Background: a steel plunger, 4.8 mm in diameter, shuttles 0.25 mm inside a small pilot air valve. Each end needs a soft face that shuts a metal seat. Both ends use the same part.

Requirements:
- Front seat: flat tip 0.65 mm across with a 0.4 mm hole. A 0.30 N spring holds the plunger on it against 0.7 MPa, and the tip then sinks in 0.05 mm.
- Rear seat: the same tip with a 0.5 mm hole, 0.1 mm proud of the steel face that stops the plunger. It is 0.15 mm from the soft face at rest.
- The plunger can wander 0.1 mm sideways.
- After a warm-up of 70 K, at least a third of the 0.15 mm gap must remain.
- It must not come loose in dry, unoiled air.
- 280,000 pieces a year.

A soft face on a 0.65 mm seat needs little area but must stay put. I make it a plain NBR disc, vulcanised into a recess in the plunger's end, where the bond holds it without a lip or a crimp. Its face is then ground flush with the steel, so that the steel sets the stroke.

The diameter is 1.6 mm. That leaves 0.47 mm round the tip, and 0.37 mm when the plunger wanders sideways.

Thickness is a compromise. The rear seat sinks in 0.1 mm, a fifth of the 0.5 mm chosen. More rubber would swell more: steel confines it on all other sides, so its whole growth in volume appears at the open face. For 0.5 mm and 70 K that is about 0.5 × 70 × 0.0007 = 0.0245 mm at each end, averaged over the face. But the bond holds the rim, so the face domes, and its middle, where the seat is, rises by up to twice as much, 0.049 mm. The front disc also pushes the plunger back, so both narrow the vent gap: together they take at most 0.098 mm, which leaves 0.15 - 0.098 = 0.052 mm, where 0.05 mm must remain.

Two discs of 0.8 mm could take 2 × 2 × 0.8 × 70 × 0.0007 = 0.16 mm and shut the gap, and even 0.52 mm would leave too little. So 0.5 mm is the upper limit, and the recess sets it: I ask the plunger's designer for a recess in each end that is 0.5 mm deep after grinding, +0/-0.05 mm.

The model, in FreeCAD:

```python
"""Closure. A rubber pad, bonded into each end of the plunger and ground flush: one shuts the nozzle, the other the core's vent."""

import FreeCAD as App
import Part
from FreeCAD import Vector

CLOSURE_D = 1.6
CLOSURE_T = 0.5  # thicker pads could swell enough to shut the vent when warm

result = Part.makeCylinder(CLOSURE_D / 2, CLOSURE_T)
Part.show(result)
```
